A 5 mm rod on the side of an electrical box hooks behind a busway rib. This part carries the rod. The user pushes it 7 mm toward the busway, turns it 120° with its top going toward the wall, and lets go. Shut, it must not turn.

The rod's axis starts 11.5 mm off the wall, 1.5 mm forward of the box's rear plane, and leans 12° outward. Positions along it, from there, with the rod shut:

- −1: cross pin, the rest stop.
- 2 to 52: spring, 7.8 mm outside, 52 N at most; its rear end needs a seat.
- 54.5: guide pin, up to 2.9 mm across, reaching 9.5 mm outward and 14.5 mm toward the wall. It should stop both ends of the turn.
- 70: knob hub, 11 mm across, which should stop the push.

Two 4 mm rivets in the wall lie level with the rod, 21 and 45 mm from the rear plane. The rod may be pulled toward the busway with 150 N. Indoors; 3,000 a year.

Two ears, a base and a lock can all come from one blank: 2 mm S235, laser cut, bent and powder coated. The ears stand square to the leaning rod, 59 mm apart, with 5.4 mm holes that leave play for the coat.

The first ear seats the spring and stops the cross pin. The far ear's outer face is at 63, so the hub stops the push after 7 mm. In a 150 N pull the spring takes 52 N and this ear 98 N: 98 × 23.9 / 17.3 = 135 MPa at its foot, below S235's yield.

The far ear folds back into a fork beside the rod. Its slot is 3.5 mm wide and holds the guide pin when shut. The upper prong is short and ends 0.6 mm from the pushed pin, which can then swing out. The longer prong below stops one end of the pin when shut and the other end after 120°.

The rivet holes are 4.3 mm, again for the coat.

The model, in CadQuery:

```python
"""Hook bracket. In the hook's frame: two ears square to the rod, on a base that lies on the side wall.
The far ear ends in a fork. Its slot locks the guide pin when the hook is shut, and its long prong stops the pin's two ends."""

from math import cos, radians, sin, tan
import cadquery as cq

WIDTH = 215
SHEET = 2
SIDE_X = WIDTH / 2
COATED_RIVET_HOLE = 4.3
BUS_BOTTOM = 72
HOOK_AT, HOOK_LEAN = cq.Vector(119, 1.5, BUS_BOTTOM - 5.5), 12
HOOK_PUSH, HOOK_TURN = 7, 120
EAR_W, EAR_GAP, EAR_TIP, EAR_HOLE, EAR_BEND_R = 19, 59, 8.5, 5.4, 1.6
FAR_EAR_W, BRACKET_RIVET_YS = 26, (21, 45)
EARS = EAR_GAP + 2 * SHEET
GUIDE_D = 2.5
GUIDE_FREE = 2.9
GUIDE_PIN_Y = 54.5
FORK_X, FORK_TOP, FORK_PLAY = 7.5, 5.5, 0.6
FORK_LOW = (FORK_X * sin(radians(HOOK_TURN)) - GUIDE_D / 2) / -cos(radians(HOOK_TURN))
HOOK_FRAME = cq.Location(HOOK_AT, cq.Vector(0, 0, 1), -HOOK_LEAN)


def span(u0, u1, v0, v1):
    """A block through the fork's sheet, between its edges in y and z."""
    return (
        cq.Workplane("YZ", origin=(FORK_X, (u0 + u1) / 2, (v0 + v1) / 2))
        .rect(abs(u1 - u0), abs(v1 - v0))
        .extrude(SHEET)
    )


def folded(z, points, length, t=SHEET, r=EAR_BEND_R):
    """Sheet with one bend to the right: points lie on the middle of its section, r is the inside radius."""
    a, b, c = (cq.Vector(*p) for p in points)
    up = cq.Vector(0, 0, 1)
    n1, n2 = (b - a).cross(up).normalized(), (c - b).cross(up).normalized()
    side1, side2 = n1 * (t / 2), n2 * (t / 2)
    mitre = (side1 + side2) * (1 / (1 + n1.dot(n2)))
    middle = cq.Vector(0, 0, z + length / 2)
    inside, outside = b + mitre, b - mitre
    return (
        cq.Workplane("XY", origin=(0, 0, z))
        .polyline([a + side1, inside, c + side2, c - side2, outside, a - side1])
        .close()
        .extrude(length)
        .edges(cq.selectors.NearestToPointSelector((inside + middle).toTuple()))
        .fillet(r)
        .edges(cq.selectors.NearestToPointSelector((outside + middle).toTuple()))
        .fillet(r + t)
    )


y0, y1, fork_x = SHEET / 2, EARS - SHEET / 2, FORK_X + SHEET / 2
pushed, pin_r = GUIDE_PIN_Y - HOOK_PUSH, GUIDE_FREE / 2
wall = cq.Plane(HOOK_FRAME.inverse * cq.Plane.named("YZ", (SIDE_X + SHEET, 0, 0)).location)


def base(y):
    return (SIDE_X + SHEET / 2 - HOOK_AT.x) / cos(radians(HOOK_LEAN)) - y * tan(radians(HOOK_LEAN)), y


near_ear = (
    folded(EAR_W / 2 - EAR_W, [(EAR_TIP, y0), base(y0), base(14)], EAR_W)
    .edges("|Y").edges(">X").fillet(5)
)
far_ear = (
    folded(EAR_W / 2 - FAR_EAR_W, [base(12), base(y1), (FORK_X - EAR_BEND_R, y1)], FAR_EAR_W)
    .edges("|Y").edges(">X").fillet(4)
)
fork = folded(-FORK_LOW, [(0, y1), (fork_x, y1), (fork_x, pushed - GUIDE_D)], FORK_LOW + FORK_TOP)

ear_holes = cq.Workplane("XZ").circle(EAR_HOLE / 2).extrude(-EARS)
rivet_holes = (
    cq.Workplane(wall)
    .pushPoints([(y, HOOK_AT.z) for y in BRACKET_RIVET_YS])
    .circle(COATED_RIVET_HOLE / 2)
    .extrude(-SHEET)
)

result = (
    near_ear.union(far_ear)
    .union(fork)
    .cut(span(pushed, GUIDE_PIN_Y + GUIDE_D, -pin_r, pin_r + FORK_PLAY))
    .cut(span(pushed - GUIDE_D, pushed + pin_r + FORK_PLAY, -pin_r, FORK_TOP))
    .cut(ear_holes)
    .cut(rivet_holes)
)
```
